A racing quadcopter needs an arm that carries one motor and is changed at the trackside after a crash. Measure along the arm from the craft's centre, and across it.

- Motor axis at 117.4 mm; four M3 screws on a 16 mm circle, at 45 degrees to the arm. A 5.7 mm screw head sticks out 0.8 mm under the motor's centre.
- Plates clamp the root from above and below with M3 screws at (26.2, 6.0) and (15.1, -6.2).
- It must slide out lengthwise past an M3 screw that stays at (21.6, -0.3) and a 5.7 mm screw head at (32.3, 12.7).
- Neighbouring arms begin at lines through the centre, 44.3 degrees to the plus side and 45.7 to the minus side.
- Thrust is 13 N upward. The motor's bell is 28 mm across and should not take the first knock.
- One spare must fit all four corners, two of which are mirrored. 2,000 a year, plus spares.

One spare for mirrored corners means a part that can be turned over, so I make it flat, with the same 0.5 mm chamfer on both faces. It is routed from 5 mm phenolic laminate, which is cheap enough to break.

Bending is worst at the outer clamp screw: 13 N x 91 mm over a section of 67 mm³ gives 18 MPa, against about 100 MPa. The load falls towards the motor, so the arm tapers from about 20 mm at the root to a neck that its rounded corners leave 13 mm wide. It will flex some 2.8 mm at full thrust.

A 3.4 mm slot, open at the root, lets the arm slide off the fixed screw. On the plus side the root is flat at 9.5 mm and passes the screw head by 0.35 mm. The root's end faces stop just short of the neighbours.

Round the motor the head runs out, towards one side, to a blunt point about 10 mm beyond the bell, which takes a knock there before the bell does. From the point back to the minus side the edge guards the bell too: by (130.9, -8.5) it is 15.97 mm from the motor's axis, and the bell's radius is 14 mm. With 2 mm less there, the edge would lie 0.03 mm inside the bell, which would then take the knock itself. The head comes nearest on its plus and minus sides, by (115.3, 14.6) and (114.2, -14.4): 14.8 mm from the axis, still 0.8 mm outside the bell. A 7 mm hole clears the screw under the motor.

The model, in CadQuery:

```python
"""Arm."""

from math import atan2, cos, degrees, hypot, radians, sin, tan
import cadquery as cq

M3_CLEAR = 3.2
ARM_T = 5
MOTOR_X, MOTOR_Y = 84, 82
ARM_L, ARM_ANGLE = hypot(MOTOR_X, MOTOR_Y), degrees(atan2(MOTOR_Y, MOTOR_X))
STACK = 30.5  # standard 30.5 x 30.5 stack
ARM_BOLTS = [(23, 14), (6.5, 15)]
MOTOR_PCD, SHAFT_RELIEF = 16, 7  # standard 16 x 16 motor foot
ROOT_W, ROOT_GAP, ROOT_START, FORK_W = 21, 0.1, 4, 3.4  # forked roots that butt together
ROOT_FLAT = 9.5  # on the plus side the root slides out past the screw head at (32.3, 12.7)
NECK_W, NECK_AT = 12.5, 100
ARM_HEAD = [(111, 14, 12), (135, 17.5, 4), (140.6, 7, 4), (125.6, -17, 13), (110, -13.5, 10)]  # along, across, radius; outside the 28 mm bell all round
NECK_R = 18
ARM_CHAMFER = 0.5


def polar(r, angle):
    return r * cos(radians(angle)), r * sin(radians(angle))


def on_arm(x, y):
    """A place in the front left quarter, measured along and across its arm."""
    return polar(hypot(x, y), ARM_ANGLE - degrees(atan2(y, x)))


def outline(corners):
    """A sketch through corners (x, y, radius)."""
    points = [c[:2] for c in corners]
    sketch = cq.Sketch().polygon(points + points[:1])
    for x, y, r in corners:
        if r:
            sketch = sketch.reset().vertices(cq.selectors.NearestToPointSelector((x, y, 0))).fillet(r)
    return sketch.reset()


MOTOR_HOLES = [polar(MOTOR_PCD / 2, 45 + 90 * k) for k in range(4)]
ARM_HOLES = [on_arm(*bolt) for bolt in ARM_BOLTS] + [(ARM_L + x, y) for x, y in MOTOR_HOLES]

inner = lambda y: ((y + ROOT_GAP) / tan(radians(ARM_ANGLE)), y)
outer = lambda y: ((y + ROOT_GAP) * tan(radians(ARM_ANGLE)), -y)
fork_x, fork_y = on_arm(STACK / 2, STACK / 2)
flat_end = ROOT_W / 2 + (NECK_AT - ROOT_W / 2) * (ROOT_W - 2 * ROOT_FLAT) / (ROOT_W - NECK_W)

profile = (
    outline([(*inner(ROOT_START), 0), (*inner(ROOT_FLAT), 0), (flat_end, ROOT_FLAT, 0), (NECK_AT, NECK_W / 2, NECK_R), *ARM_HEAD,
             (NECK_AT, -NECK_W / 2, NECK_R), (*outer(ROOT_W / 2), 0), (*outer(ROOT_START), 0)])
    .push([(0, fork_y)])
    .slot(2 * fork_x, FORK_W, mode="s")
    .reset()
)

arm = (
    cq.Workplane("XY", origin=(0, 0, -ARM_T / 2))
    .placeSketch(profile)
    .extrude(ARM_T)
    .faces("|Z")
    .edges()
    .chamfer(ARM_CHAMFER)
)
arm = (
    arm.faces(">Z")
    .workplane(origin=(0, 0, 0))
    .pushPoints(ARM_HOLES)
    .hole(M3_CLEAR)
    .pushPoints([(ARM_L, 0)])
    .hole(SHAFT_RELIEF)
)

result = arm
```
